Inside a three-axis camera gimbal, this piece hangs from a horizontal arm and carries the motor unit that rolls the camera.

Datum: the roll axis, which is level, and the motor unit's rear mounting face.
- Motor unit: 54 mm across, four M3 threads on a 40 mm circle, at 45° to the vertical. A rubber cap on its back needs a 29 mm hole on the axis.
- Arm: its underside is 64 mm above the axis. Two M4 screws come down through it, 20 mm apart, 4 mm behind the face.
- Leads with 8 × 4 mm plugs must pass from front to back, over the motor unit and under the arm, in a protective bush.

What hangs on the face weighs about 2.4 kg, with its centre 110 mm in front. Landings reach 2 g. The picture suffers if it flexes. We build 200 a year.

The load bends the post backward and forward: 2.4 × 9.81 × 2 × 0.11 m = 5.2 N·m at 2 g. I mill it from 6061-T6 plate, which keeps the motor's face flat and square to the top edge.

The lower end is a 54 mm disc that matches the motor unit, with four 3.4 mm holes and the 29 mm bore. From it a 28 mm wide post rises to the arm. Fillets of 12 mm join the two.

Thickness is 8 mm. That centres the M4 threads 4 mm behind the face and leaves 2 mm of metal on each side of them. They are 10 mm deep: on a 4 mm lever, each screw pulls with 650 N at 2 g.

The leads' 12 mm hole sits 42 mm above the axis. It so clears the motor unit, which ends at 27 mm, and the threads above. This is the weakest section: 16 mm of width is left, and 5,200 / (16 × 8² / 6) gives 30 MPa.

The model, in CadQuery:

```python
"""Roll post. Carries the roll drive on its face z = 0; y runs up to the pan arm."""

import cadquery as cq

PITCH = {2.5: 0.45, 3: 0.5, 4: 0.7, 5: 0.8, 6: 1, 8: 1.25}
CLEAR = {2.5: 2.9, 3: 3.4, 4: 4.5, 5: 5.5}
PLATE_T = 2
TRAY_Z, TRAY_T = 244, 2
TRAY_TOP = TRAY_Z + TRAY_T
DAMPER_GAP = 13
PAN_TOP = TRAY_TOP - DAMPER_GAP - PLATE_T
DRIVE_D = 54
DRIVE_LEN = 47
DRIVE_PCD = 40
CAP_D = 29
POST_THREAD = 10
TILT_Z = 110
LINK_T = 10
PAN_DROP = PAN_TOP - DRIVE_LEN - TILT_Z


def tap(body, plane, points, size, depth):
    """Blind threads, with the core hole three pitches deeper."""
    return (
        body.copyWorkplane(plane)
        .pushPoints(points)
        .circle(size / 2)
        .cutBlind(depth)
        .pushPoints(points)
        .circle((size - PITCH[size]) / 2)
        .cutBlind(depth + 3 * PITCH[size])
    )


POST_SCREWS = (-10, 10)
POST_T, POST_HALF, POST_CABLE, POST_WAY = 8, 14, -22, 12

top = PAN_DROP - LINK_T
part = (
    cq.Workplane("XY")
    .circle(DRIVE_D / 2)
    .extrude(POST_T)
    .union(cq.Workplane("XY").moveTo(0, top / 2).rect(2 * POST_HALF, top).extrude(POST_T))
)
part = (
    part.edges("|Z")
    .edges(cq.selectors.BoxSelector((-POST_HALF - 1, 1, -1), (POST_HALF + 1, DRIVE_D / 2, POST_T + 1)))
    .fillet(12)
)
part = (
    part.polarArray(DRIVE_PCD / 2, 45, 360, 4)
    .circle(CLEAR[3] / 2)
    .cutThruAll()
    .pushPoints([(0, 0)])
    .circle(CAP_D / 2)
    .cutThruAll()
    .pushPoints([(0, top + POST_CABLE)])
    .circle(POST_WAY / 2)
    .cutThruAll()
)
part = tap(
    part,
    cq.Workplane("XZ", origin=(0, top, POST_T / 2)),
    [(x, 0) for x in POST_SCREWS],
    4,
    POST_THREAD,
)

result = part
```
